A small quadcopter carries each motor on the end of an arm that is only 3.42 mm thick and stands on edge. This part gives the motor a seat there.
- Datum: the motor's axis, x along the arm.
- Motor above: 33 mm across, four M3 screws from below on a 19 mm circle, at 45° to the arm. Keep 6 mm clear on the axis for the shaft's end.
- Arm below: two tabs, each 5 mm long and 2.8 mm high, centred at x = ±10.5. They must locate the seat.
- Metal angles on both sides of the arm lie flat under the seat, and the motor's screws pass through them.
- Load: 10.5 N of thrust upward and 0.25 N m of motor torque.
- The craft is over its weight target, so grams count.
- 200 a year.

Thrust and torque are small: 0.25 N m on four screws at 9.5 mm radius is 6.6 N each. The seat's real work is to spread the motor's base and hold it square to the arm, so I choose by weight. Phenolic laminate makes a plate of about 3.5 g, where aluminium would be near 7 g.

It is a disc 35 mm across, 1 mm beyond the motor all round, routed from 3 mm sheet so that the 2.8 mm tabs end just below the motor's base. Two slots take the tabs with 0.2 mm of play, and their corners are relieved for the round cutter. About 4 mm of material remains outside each slot and over 3 mm between a slot and the nearest screw hole. An 8 mm hole in the middle clears the shaft's end. The four screw holes are 3.4 mm, so the slots place the plate and the screws only clamp.

CAD program (CadQuery, mm):

```python
"""Motor plate."""

import math
import cadquery as cq

M3_CLEAR = 3.4
RELIEF_R = 1.1  # inside corners of routed plates
MOTOR_CIRCLE = 19
MOTOR_HOLES = MOTOR_CIRCLE / math.sqrt(2)
ARM_T = 3.42
MOTOR_TABS, MOTOR_TAB_L = (-10.5, 10.5), 5
TAB_PLAY = 0.2
MOTOR_PLATE_D, MOTOR_PLATE_T = 35, 3


def tab_slot(length):
    """A slot for an arm's tab, with a relief at each corner."""
    return (
        cq.Sketch()
        .rect(length + TAB_PLAY, ARM_T + TAB_PLAY)
        .rarray(length - 1.3, ARM_T - 1.3, 2, 2)
        .circle(RELIEF_R)
        .reset()
        .clean()
    )


slot = cq.Workplane("XY").placeSketch(tab_slot(MOTOR_TAB_L)).extrude(MOTOR_PLATE_T)

plate = (
    cq.Workplane("XY")
    .circle(MOTOR_PLATE_D / 2)
    .circle(4)  # room for the shaft's end
    .extrude(MOTOR_PLATE_T)
)
for x in MOTOR_TABS:
    plate = plate.cut(slot.translate((x, 0, 0)))

result = (
    plate.rarray(MOTOR_HOLES, MOTOR_HOLES, 2, 2)
    .circle(M3_CLEAR / 2)
    .cutThruAll()
)
```
